Dirt thrown back by a robot vacuum cleaner's brush roller has to climb into the mouth of the dust bin. This piece leads it up. Datum: robot centre on the floor, x right, y rearward, z up; mm.
- Stands on the ABS brush guard: floor at z 6.8 behind the suction opening, and four ribs at x -66, -21, 27 and 72, whose tops rise from (y 58.2, z 7.8) to (66.7, 21.2).
- Spans the opening, x -71.5 to 77.5.
- The bin's mouth begins at z 24, in a wall at y 67.6.
- Roller axis at y 39.5, z 18.5; the free bristles reach a radius of 19.7 and must not touch.
- Comes out with the guard for cleaning; carries only dirt and air.
- No step that catches hair. 100,000 a year.

The section is the same from end to end, so I cut the ramp from an extruded ABS profile, 148.8 mm long. ABS also welds to the ABS guard, which leaves no screw heads or clips in the dirt's way.

The underside follows the ribs at about 58 degrees. The upper face starts at y 56, z 7.3 as an edge only 0.5 mm high, so dirt meets almost no step, and rises straight to z 24, level with the lower edge of the bin's mouth.

The roller decides how thick the wall may be. The upper face passes 19.9 mm from its axis, 0.2 mm outside the free bristles. That leaves a wall of about 1.5 mm, which is ample for dirt and air on four supports.

At the top the ramp ends about 0.4 mm short of the chassis wall, so that it can swing out with the guard.

CAD program (OpenSCAD, mm):

```openscad
// Ramp.

$fn = 96;

guard_z = 5;
opening = [-71.5, 77.5, 22.5, 54.5];
profile_x = [opening[0] + 0.1, opening[1] - 0.1];
mouth = [-68, 74, 24, 37.5];
ramp_tip = 56;
ramp_foot = [57.6, guard_z + 1.8];
ramp_top = [67.2, 22];
ramp_section = [
    ramp_foot,
    ramp_top,
    [ramp_top[0], mouth[2]],
    [ramp_top[0] - 0.5, mouth[2]],
    [ramp_tip, ramp_foot[1] + 0.5],
    [ramp_tip, ramp_foot[1]]
];

module strip(section) {
    translate([profile_x[0], 0, 0])
        rotate([90, 0, 90])
            linear_extrude(height = profile_x[1] - profile_x[0])
                polygon(section);
}

strip(ramp_section);
```
